This shaft turns a patient's arm through a lever, slowly, over a swing of 120°.

Positions along the axis, in mm, lever end positive:
- Ball bearings 6004 (20 x 42 x 12) at -49 to -37 and -19 to -7
- Worm wheel, 20 mm bore with a slot for a 6 mm key, at -37 to -22
- Lip seal for a 20 mm shaft at 1 to 7
- Lever hub, 15 thick, from 15, with a recess 3 deep in its outer face for a cap, which must press on the hub and not on the shaft. It must also fit one third of a turn on, for the other arm, and be drawn tight from the end
- Switch cam and hollow angle sensor, both with 6 mm D bores, from -54 to -71; the housing's hole before them is 12.5 mm

Loads: 55 N·m of torque at most, and 15 N·m of bending from the lever. Grease inside; 150 a year.

The lever must fit in steps of a third of a turn, so its seat has three flats, 6.48 mm from the axis. This is the weakest section. An M6 thread in the end draws the lever on. Taken as a 13 mm round with that 6 mm hole, the section sees 16 × 55,000 × 13 / (π × (13⁴ − 6⁴)) = 134 MPa in shear, and 73 MPa from the 15 N·m of bending, which 42CrMo4 carries easily.

A 25 mm collar, 3 wide, parts wheel and outer bearing, so the wheel and both bearings stack against it from its two sides. The key, 14 mm long, takes 5.5 kN at the 10 mm radius, or 112 MPa on the shaft's 3.5 mm deep slot.

Both bearing seats are ground to 20.01 for a light press. The seal's track is ground to 19.90, so the outer bearing slips over it without scratching it. Behind the inner bearing the shaft steps to 12 and then to a 6 mm tail, whose flat turns cam and sensor without slip.

It is turned, then milled for slot and flats.

CAD program (build123d, mm):

```python
"""Output shaft."""

import math
from build123d import *

WORM_Z = -29
WHEEL_WIDTH = 14
SHAFT_D, SHAFT_COLLAR, SHAFT_TAIL, SHAFT_END, KEY, KEY_LENGTH = 20, 25, 6, -70, 6, 14
SHAFT_FLATS = 6.5
SHAFT_PLAY = 0.02
SHAFT_PRESS = 0.01
KEY_DEPTH = 3.5
TAIL_FLAT = 1.5
SEAL_TRACK = 19.9
CASE_BACK = -46
OUTER_BEARING_Z, INNER_BEARING_Z, LID_THICK = -19, -49, 7
LID_BACK = CASE_BACK - LID_THICK
LEVER_Z = 15
LEVER_WIDTH = 15
PITCH = {2: 0.4, 3: 0.5, 4: 0.7, 5: 0.8, 6: 1, 8: 1.25, 10: 1.5}
BEARING_6004 = (20, 27, 42, 12)
BASE = (Align.CENTER, Align.CENTER, Align.MIN)
NZ = (0, 0, -1)


def polar(radius, angle):
    return radius * math.cos(math.radians(angle)), radius * math.sin(math.radians(angle))


def seat(at, way):
    """The place whose z axis points along way."""
    return Plane(at, z_dir=way).location


def level(z):
    return Plane.XY.offset(z)


def side(x):
    return Plane.YZ.offset(x)


def outline(points, plane=Plane.XY, radius=0):
    """A closed outline. A point may carry its own corner radius as a third number."""
    area = sum(a[0] * b[1] - a[1] * b[0] for a, b in zip(points, [*points[1:], points[0]]))
    with BuildSketch(plane) as sketch:
        Polygon(*[p[:2] for p in points[:: 1 if area > 0 else -1]], align=None)
        for p in points:
            if r := p[2] if len(p) > 2 else radius:
                fillet(sketch.vertices().sort_by_distance((*p[:2], 0))[0], r)
    return sketch.sketch


def section(points):
    """Half the section of a turned piece, in radius and z."""
    return outline(points, Plane.XZ)


def round_bar(at, way, d, length, mode=Mode.ADD):
    with Locations(seat(at, way)):
        Cylinder(d / 2, length, align=BASE, mode=mode)


def block(x, y, z, mode=Mode.ADD):
    """A block between two values on each axis."""
    with Locations(tuple(sum(span) / 2 for span in (x, y, z))):
        Box(*(abs(b - a) for a, b in (x, y, z)), mode=mode)


def hole(at, way, d, depth, lead=0):
    """A hole from at along way, with a 45 degree lead-in or countersink."""
    round_bar(at, way, d, depth, Mode.SUBTRACT)
    if lead:
        with Locations(seat(at, way)):
            Cone(d / 2 + lead, d / 2, lead, align=BASE, mode=Mode.SUBTRACT)


def tapped(at, way, size, depth):
    """A blind thread, drilled 2.5 pitches deeper."""
    hole(at, way, size, depth)
    hole(at, way, round(size - PITCH[size] + 0.01, 1), depth + 2.5 * PITCH[size])


WHEEL_FACE = WORM_Z + WHEEL_WIDTH / 2
KEY_Z = WHEEL_FACE - (WHEEL_WIDTH + 1) / 2
SHAFT_TIP = LEVER_Z + LEVER_WIDTH - 3.5
TRACK_FROM = OUTER_BEARING_Z + BEARING_6004[3] + 1


def three_flats(play):
    """The corners of the lever's seat: three flats, cut off just outside the shaft's end."""
    flat, back = SHAFT_FLATS - play, SHAFT_D / 2 - 0.4
    half = (back - flat / 2) / math.sin(math.radians(60))
    return [polar(math.hypot(flat, half), turn + k * math.degrees(math.atan2(half, flat))) for turn in (0, 120, 240) for k in (-1, 1)]


r, collar, tail = (SHAFT_D + SHAFT_PRESS) / 2, SHAFT_COLLAR / 2, SHAFT_TAIL / 2 - 0.01  # k6 seats
with BuildPart() as part:
    revolve(section([(0, SHAFT_END), (tail - 0.5, SHAFT_END), (tail, SHAFT_END + 0.5), (tail, LID_BACK - 1), (6, LID_BACK - 1), (6, INNER_BEARING_Z),
                     (r - 0.5, INNER_BEARING_Z), (r, INNER_BEARING_Z + 0.5), (r, WHEEL_FACE), (collar, WHEEL_FACE), (collar, OUTER_BEARING_Z),
                     (r, OUTER_BEARING_Z), (r, TRACK_FROM - 0.5), (SEAL_TRACK / 2, TRACK_FROM),
                     (SEAL_TRACK / 2, LEVER_Z - 1), (r - 0.5, LEVER_Z), (r - 0.5, SHAFT_TIP - 0.5), (r - 1, SHAFT_TIP), (0, SHAFT_TIP)]))
    with BuildSketch(level(LEVER_Z)):
        Circle(SHAFT_D)
        Polygon(*three_flats(SHAFT_PLAY), align=None, mode=Mode.SUBTRACT)
    extrude(amount=LEVER_WIDTH, mode=Mode.SUBTRACT)
    with BuildSketch(side(SHAFT_D / 2 - KEY_DEPTH)):  # for a square-ended key DIN 6885 B 6 x 6
        with Locations((0, KEY_Z)):
            RectangleRounded(KEY, KEY_LENGTH + 4.5, 2.25)
    extrude(amount=KEY, mode=Mode.SUBTRACT)
    block((SHAFT_TAIL / 2 - TAIL_FLAT, SHAFT_TAIL), (-SHAFT_TAIL, SHAFT_TAIL), (SHAFT_END, LID_BACK - 1), Mode.SUBTRACT)  # flat for cam and potentiometer
    tapped((0, 0, SHAFT_TIP), NZ, 6, 15)

result = part.part
```
